- Carries the worm gearbox that steers a one-tonne transporter, and steadies the top of the pinion's housing.
- Datum: the upright pinion axis, at the gearbox's seat.
- Gearbox: 16 kg with its motor, standing on top. Its four M8 screws come down from above, at 38 mm fore and aft with 59 mm inboard, and at 69 mm fore and aft with 14 mm inboard.
- Housing: a round of 50 mm on the axis, ending 1 mm below the seat.
- Frame: the upright side of a tube, 78.4 mm inboard. From about 20 mm ahead of the axis a 6 mm plate begins to cover it, so the face there is 72.4 mm away.
- A steering flange lies 38 mm below the seat.
- Torque: up to 500 N m about the axis, either way, when a wheel hits a kerb.
- Rain and mud.
- 50 needed a year.

A kerb blow puts 500 N m into four screws that all lie inboard of the axis, so they resist it about their own middle, 36.5 mm inboard. The squares of their distances from there add up to 0.0144 m2. The pair at 69 mm fore and aft is farthest out, at 73 mm, and takes the most: 500 x 0.073 / 0.0144 = 2.5 kN each. They need real thread depth. A 12 mm plate gives M8 one and a half diameters without nuts, which would be hard to reach above the flange.

The bracket is one flat piece of S355, laser-cut, tapped, welded to the frame and powder coated. Its root runs 186 mm along the tube, most of it behind the axis, and its front end steps out by 6 mm to meet the covering plate. This long weld takes the torque and the overhung weight.

The housing passes through a 50.4 mm hole, which leaves 0.4 mm for welding it in place. Outboard the plate ends 44 mm from the axis with rounded corners, and its front edge follows the screws.

The part in build123d (millimetres):

```python
"""Gearbox bracket. The pinion axis is at x = y = 0, with x forward and y outboard. z = 0 is the underside, so the gearbox's seat is at z = 12."""

from math import cos, radians, sin
from build123d import *

SIDES = (-1, 1)  # behind the axis and ahead of it
WHEELBASE = 2250
LUG = 6
SLAB = 12
SPINE_HALF = 30
MODULE_M = 3
RING_TEETH = 106
PINION_TEETH = 17
PINION_AZIMUTH = 144
HOUSING_D = 50
GEARBOX_BOLTS = [(s * x, y) for x, y in ((38, -59), (69, -14)) for s in SIDES]
WELD_FIT = 0.4  # a laser-cut hole over the round that is welded into it


def polar(radius, angle):
    return radius * cos(radians(angle)), radius * sin(radians(angle))


PIVOT = Vector(WHEELBASE, 0, 0)
PINION_AT = PIVOT + Vector(*polar(MODULE_M * (RING_TEETH + PINION_TEETH) / 2, PINION_AZIMUTH))

root = SPINE_HALF - PINION_AT.Y
with BuildPart() as bracket:
    with BuildSketch() as outline:
        Polygon((-170, root), (16, root), (16, root + LUG), (48, root + LUG), (48, -42), (80, -27), (80, 5), (35, 44), (-65, 44), (-170, root + 22), align=None)
        fillet(outline.vertices().group_by(Axis.Y)[-1], 12)
        Circle((HOUSING_D + WELD_FIT) / 2, mode=Mode.SUBTRACT)
        with Locations(*GEARBOX_BOLTS):
            Circle(4, mode=Mode.SUBTRACT)
    extrude(amount=SLAB)

result = bracket.part
```
